A reception robot's head turns on an upright tube in two thin ball bearings, 58 mm outside and 7 mm wide, and this part holds them above an 8 mm aluminium beam; five a year are needed. With the beam's top as zero, the bearings lie at 42 to 49 and 102 to 109 mm, the beam has a 64.3 mm hole on the axis and four M5 threads on a 96 mm circle, a 32 mm motor stands 74.6 mm behind the axis, and an 8 mm stop pin circles under the beam's top at 37 mm radius, rising to 1.5 mm below it, in a slot that widens the beam's hole to 41.5 mm radius over 142° at the front. Head and neck weigh 7.4 kg, and a child may pull the head sideways with 70 N at 313 mm.

Everything lies round one axis, so the housing is turned from 6061-T6, with only the four screw holes drilled afterwards.

The pull loads the upper bearing with 70 × (313 − 45.5) / 60 = 312 N, which is little. The barrel is 72 mm outside, with 7 mm of wall at the seats. These are bored to 57.98 mm for a light press fit. Between them the bore narrows by 1.5 mm a side, so each outer ring meets a shoulder, and the upper shoulder carries the head's weight. The lower bearing goes in from below through a bore 1 mm wider than its seat.

The flange is 108 mm across and 6 mm thick. It takes the M5 screws and passes the motor by 4.6 mm. A 64 mm spigot, 5 mm deep, centres the housing in the beam and leaves 1 mm to the stop pin's path.

The part in FreeCAD (millimetres):

```python
"""Neck housing. Here z counts from the floor: the beam's top, zero in the brief, lies at 920."""

import math
import FreeCAD as App
import Part
from FreeCAD import Vector

NECK_BEARING = (45, 50.4, 58, 7)
BEARING_GRIP = 0.02
BEAM_Z = 912
BEAM_T = 8
NECK_BEARINGS_Z = (962, 1022)
NECK_BOLTS = 96
CLEAR = {3: 3.4, 4: 4.5, 5: 5.5, 6: 6.6, 8: 9}


def ring_of(d, count, first=0, x=0, y=0):
    """Places on a pitch circle."""
    return [(x + d / 2 * math.cos(a := math.radians(first + 360 * k / count)), y + d / 2 * math.sin(a)) for k in range(count)]


def holes(shape, points, d, start, end):
    return shape.cut([Part.makeCylinder(d / 2, end - start, Vector(x, y, start)) for x, y in points])


def revolved(profile):
    """Revolves (radius, z) corners about z."""
    points = [Vector(r, 0, z) for r, z in profile]
    face = Part.Face(Part.makePolygon(points + points[:1]))
    return face.revolve(Vector(0, 0, 0), Vector(0, 0, 1), 360)


BEAM_TOP = BEAM_Z + BEAM_T
NECK_HOUSING_TOP = NECK_BEARINGS_Z[1] + NECK_BEARING[3]


def neck_housing_profile():
    (low, high), r, top = NECK_BEARINGS_Z, (NECK_BEARING[2] - BEARING_GRIP) / 2, NECK_HOUSING_TOP
    return [(r + 0.5, BEAM_TOP - 5), (31.5, BEAM_TOP - 5), (32, BEAM_TOP - 4.5), (32, BEAM_TOP), (53.5, BEAM_TOP), (54, BEAM_TOP + 0.5), (54, BEAM_TOP + 5.5), (53.5, BEAM_TOP + 6), (36, BEAM_TOP + 6), (36, top - 0.5), (35.5, top),
            (r + 0.5, top), (r, top - 0.5), (r, high), (r - 1.5, high), (r - 1.5, low + NECK_BEARING[3]), (r, low + NECK_BEARING[3]), (r, low), (r + 0.5, low - 1)]


housing = revolved(neck_housing_profile())
housing = holes(housing, ring_of(NECK_BOLTS, 4, 45), CLEAR[5], BEAM_TOP, BEAM_TOP + 6)

result = housing
Part.show(result)
```
